The boss joins a camera arm's steel tube to the shaft that raises it. Stations run outward from the face of the shaft's outer bearing.

- Shaft 25.01, ending at 57, with a key 8 x 7 x 32 sunk 4 deep, centred at 23.
- The bearing's inner ring is 28.8 across; the boss is clamped against it by a plug in the shaft's end, whose 42 mm flange bears at 60.
- A lip seal for a 36 mm shaft sits at 5 to 12, in a fixed cap that ends at 12. From 0 to 3.5 the cap's bore is only 33.
- The tube, 30 across, is welded on square to the axis at 30, opposite the key. A 5 mm cable passes from shaft to tube.
- Torque 40 N m, 55 peak.
- The joint must hold nitrogen, also along the keyway; an O-ring 35 x 1.5 is to seal the plug.
- 20 a year.

Gas would escape along a keyway that crossed a seal, so the lip seal runs on the boss itself, and the keyway lies inside the sealed room.

That gives three steps. A 28.5 nose, 4.5 long, passes the cap's 33 mm bore and touches only the bearing's inner ring. A 36 mm land carries the seal and keeps 1.7 mm of metal over the keyway's corners. A 42 mm body begins at 13, 1 mm clear of the cap, and gives the tube a broad saddle to weld to.

At the outer end a face groove, 2 wide and 1.15 deep, squeezes the O-ring by 0.35. It lies outside the keyway, so the plug seals that too.

The key carries 55 / 0.0125 = 4.4 kN on 24 x 3 mm, or 61 MPa. S355 bears this and welds well. The boss is turned, drilled 12 mm for the cable and broached. The bore is finished to 25.03, the land turned to size and polished for the seal, and the groove cut only after welding, which would distort all three.

CAD program (CadQuery, mm):

```python
"""Arm boss. Its origin is the outer face of the bearing, which the stations below call 91."""

import cadquery as cq

EDGE = 0.5
SLIP = 0.02
LIGHT_PRESS = 0.01
BOSS_KEY = (8, 7, 32, 4.0)
KEY_ROOM = 0.3
SHAFT_D = 25
LIFT_BORE = SHAFT_D + LIGHT_PRESS + SLIP
START, END = 91, 151
LENGTH = END - START
BOSS_D = 42
BOSS_GROOVE = (36.7, 2, 1.15)
TUBE_X = 121
BOSS_CABLE_HOLE = 12

# (radius, station), with a lead-in chamfer at every edge
bore = LIFT_BORE / 2
profile = [
    (bore + EDGE, START),
    (28.5 / 2 - EDGE, START),
    (28.5 / 2, START + EDGE),
    (28.5 / 2, 95.5),
    (36 / 2 - EDGE, 95.5),
    (36 / 2, 95.5 + EDGE),
    (36 / 2, 104),
    (BOSS_D / 2 - EDGE, 104),
    (BOSS_D / 2, 104 + EDGE),
    (BOSS_D / 2, END - EDGE),
    (BOSS_D / 2 - EDGE, END),
    (bore + EDGE, END),
    (bore, END - EDGE),
    (bore, START + EDGE),
]
boss = (
    cq.Workplane("XZ", origin=(0, 0, -START))
    .polyline(profile)
    .close()
    .revolve(360, (0, 0), (0, 1))
)

keyway_top = SHAFT_D / 2 - BOSS_KEY[3] + BOSS_KEY[1] + KEY_ROOM
keyway = (
    cq.Workplane("XY")
    .rect(keyway_top, BOSS_KEY[0], centered=(False, True))
    .extrude(LENGTH)
)

middle, width, depth = BOSS_GROOVE
ring_groove = (
    cq.Workplane("XY", origin=(0, 0, LENGTH))
    .circle((middle + width) / 2)
    .circle((middle - width) / 2)
    .extrude(-depth)
)

# A hole from the axis outward, toward -x
side_hole = (
    cq.Workplane("YZ", origin=(0, 0, TUBE_X - START))
    .circle(BOSS_CABLE_HOLE / 2)
    .extrude(-BOSS_D)
)

result = boss.cut(keyway).cut(ring_groove).cut(side_hole)
```
